We need the plate that closes a small guitar pickup from below and hangs it from the pickguard. There are two in each guitar, 12,000 a year.

Datum: the centre of the top face.

- A plastic cover with a foot of 71.4 x 24.8 mm and 7 mm corner radii is glued on top.
- Inside it a bar magnet, 58 x 9.7 x 5 mm, lies on the plate with a steel blade standing against each long face. The blades have opposite polarity and must not be bridged magnetically.
- Two M2.5 screws come down from the pickguard at ±41 mm along the length. Turning them sets the height. A spring 4 mm across, round each screw, presses down on the plate.
- A screened lead 2.2 mm thick starts under the plate near one end, beyond the magnet. Its core, 0.8 mm thick, comes from the coils above; its screen is soldered to the plate.
- The cavity's wall is 46 mm from the centre lengthwise.

Steel would bridge the two blades, and aluminium is hard to solder. Brass C260 is non-magnetic, solders easily and draws well, so the plate is blanked from 1.2 mm sheet.

Its outline follows the cover's foot, with an ear 8 mm wide at each end. The ears reach 45 mm from the centre, 1 mm short of the cavity's wall, and give the 4 mm springs a full seat.

A 1.2 mm sheet would hold fewer than three turns of an M2.5 thread. So a collar is drawn down 1.1 mm under each ear and tapped, which gives 2.3 mm of thread, about five turns, with no loose nut.

The lead's core passes through a 4 mm hole at 32.5 mm, which clears the magnet's end by 1.5 mm. Tumbling takes the sharp edge off it.

The model, in CadQuery:

```python
"""Narrow base.

The origin is the centre of the sheet's underside, z up; the brief's datum, the top face, is at z = 1.2.
"""

import cadquery as cq

BASE_T = 1.2
NARROW_L, NARROW_W, NARROW_R, NARROW_MOUNT = 71.4, 24.8, 7, 41
LEAD_HOLE, LEAD_D = 32.5, 4  # with a tumbled edge
MOUNT_D = 2.5
COLLAR_H = 1.1


def bore(body, places, d, depth):
    """Holes along -z of each place, in the piece that is being built."""
    return body.cut(
        cq.Workplane("XY").pushPoints(places).circle(d / 2).extrude(-depth)
    )


def collars(body, mount, top):
    """Drawn down from a base's two ears, and tapped."""
    places = [(-mount, 0, top), (mount, 0, top)]
    tubes = (
        cq.Workplane("XY")
        .pushPoints(places)
        .circle((MOUNT_D + BASE_T) / 2)
        .extrude(-(BASE_T + COLLAR_H))
    )
    return bore(body.union(tubes), places, MOUNT_D, BASE_T + COLLAR_H)


base = (
    cq.Workplane("XY")
    .box(NARROW_L, NARROW_W, BASE_T, centered=(True, True, False))
    .edges("|Z")
    .fillet(NARROW_R)
    .union(cq.Workplane("XY").slot2D(2 * NARROW_MOUNT + 8, 8).extrude(BASE_T))
)
base = collars(base, NARROW_MOUNT, BASE_T)
base = bore(base, [(LEAD_HOLE, 0, BASE_T)], LEAD_D, BASE_T)

result = base
```
